Please design the plate that joins four motors, the electronics and the leg of a small hopping drone; 50 a year. Datum: its centre, with the underside at z = 0.

- **Motors** sit on top at (±57, ±57). Each has four M2 threads, 2.5 mm deep, on a 9 mm circle, at 0°, 90°, 180° and 270°. Keep a 5 mm circle clear for the shaft's end.
- **Guards**, 2.5 mm thick, bear on the underside there. Their ledges stand 6.7 mm from the motor's axis. M2x7 screws pass up through guard and plate.
- **Electronics:** four M2 screws on a 29 mm square.
- **Leg:** two brackets underneath, with M2 threads at (±26.25, ±10.5).

A landing pushes up through the leg with 64 N and loads each motor position with about 4 N downward. Each rotor lifts 1 N. It is used indoors, and every gram counts.

Bending of the arms decides this part, so I use 7075-T6 sheet, 2.28 mm thick, drilled and routed in one set-up and then anodised. The thickness also suits the motor screws: 7 − 2.5 − 2.28 leaves 2.2 mm in a 2.5 mm thread.

Four arms run diagonally from the centre and taper from 4.6 to 2.8 mm, as the moment falls towards the motor. Just outside the electronics' screw an arm is 4.1 mm wide, and 4 N at 57 mm gives about 65 MPa there.

The motor pads are 13 mm across, which leaves 0.2 mm to the guards' ledges, so these centre on the pad. Each pad has a 5.2 mm hole for the shaft's end.

Outriggers 3.6 mm wide tie each electronics boss to a bracket boss, and 2 mm rails join the bracket bosses in pairs. All eight bosses are 6.2 mm across. The bracket holes are countersunk, so the heads sit flush. Inside corners have 2 mm fillets.

The model, in CadQuery:

```python
"""Frame."""

from math import atan2, degrees, dist, sqrt
import cadquery as cq

M2_HOLE = 2.2
SINK_D = 4.5  # ISO 10642 M2 head
FRAME_T = 2.28
MOTOR_PITCH = 114  # the same from front to back
ARM_REACH = MOTOR_PITCH / sqrt(2)
ARM_ROOT_W, ARM_TIP_W, MOTOR_PAD_R = 4.6, 2.8, 6.5  # arm widths
NODE_D, OUTRIGGER_W, RAIL_W, FRAME_FILLET = 6.2, 3.6, 2, 2  # middle of the frame
PAD_HOLE = 5.2
MOTOR_PCD = 9
STACK_PITCH = 29
PIN_SPAN = 52.5
BRACKET_SCREWS = 21

node, bracket = (STACK_PITCH / 2, STACK_PITCH / 2), (PIN_SPAN / 2, BRACKET_SCREWS / 2)

outriggers = (
    cq.Workplane("XY")
    .center((node[0] + bracket[0]) / 2, (node[1] + bracket[1]) / 2)
    .slot2D(
        dist(node, bracket) + OUTRIGGER_W,
        OUTRIGGER_W,
        degrees(atan2(bracket[1] - node[1], bracket[0] - node[0])),
    )
    .extrude(FRAME_T)
    .mirror("YZ", union=True)
    .mirror("XZ", union=True)
)

arm = (
    cq.Workplane("XY")
    .polyline([
        (0, -ARM_ROOT_W / 2),
        (ARM_REACH, -ARM_TIP_W / 2),
        (ARM_REACH, ARM_TIP_W / 2),
        (0, ARM_ROOT_W / 2),
    ])
    .close()
    .extrude(FRAME_T)
)

frame = (
    cq.Workplane("XY")
    .rarray(MOTOR_PITCH, MOTOR_PITCH, 2, 2)
    .circle(MOTOR_PAD_R)
    .extrude(FRAME_T)
)
for angle in (45, 135, 225, 315):
    frame = frame.union(arm.rotate((0, 0, 0), (0, 0, 1), angle))
frame = frame.union(outriggers)

rails = (
    cq.Workplane("XY")
    .pushPoints([(-PIN_SPAN / 2, 0), (PIN_SPAN / 2, 0)])
    .rect(RAIL_W, BRACKET_SCREWS)
    .extrude(FRAME_T)
)
frame = frame.union(rails)

for x, y in (node, bracket):
    bosses = cq.Workplane("XY").rarray(2 * x, 2 * y, 2, 2).circle(NODE_D / 2).extrude(FRAME_T)
    frame = frame.union(bosses)

frame = frame.edges("|Z").fillet(FRAME_FILLET)

motor_screws = [
    (x + dx, y + dy)
    for x in (-MOTOR_PITCH / 2, MOTOR_PITCH / 2)
    for y in (-MOTOR_PITCH / 2, MOTOR_PITCH / 2)
    for dx, dy in (
        (MOTOR_PCD / 2, 0),
        (0, MOTOR_PCD / 2),
        (-MOTOR_PCD / 2, 0),
        (0, -MOTOR_PCD / 2),
    )
]

result = (
    frame.faces(">Z")
    .workplane(origin=(0, 0, FRAME_T))
    .rarray(MOTOR_PITCH, MOTOR_PITCH, 2, 2)
    .hole(PAD_HOLE)
    .pushPoints(motor_screws)
    .hole(M2_HOLE)
    .rarray(STACK_PITCH, STACK_PITCH, 2, 2)
    .hole(M2_HOLE)
    .rarray(PIN_SPAN, BRACKET_SCREWS, 2, 2)
    .cskHole(M2_HOLE, SINK_D, 90)
)
```
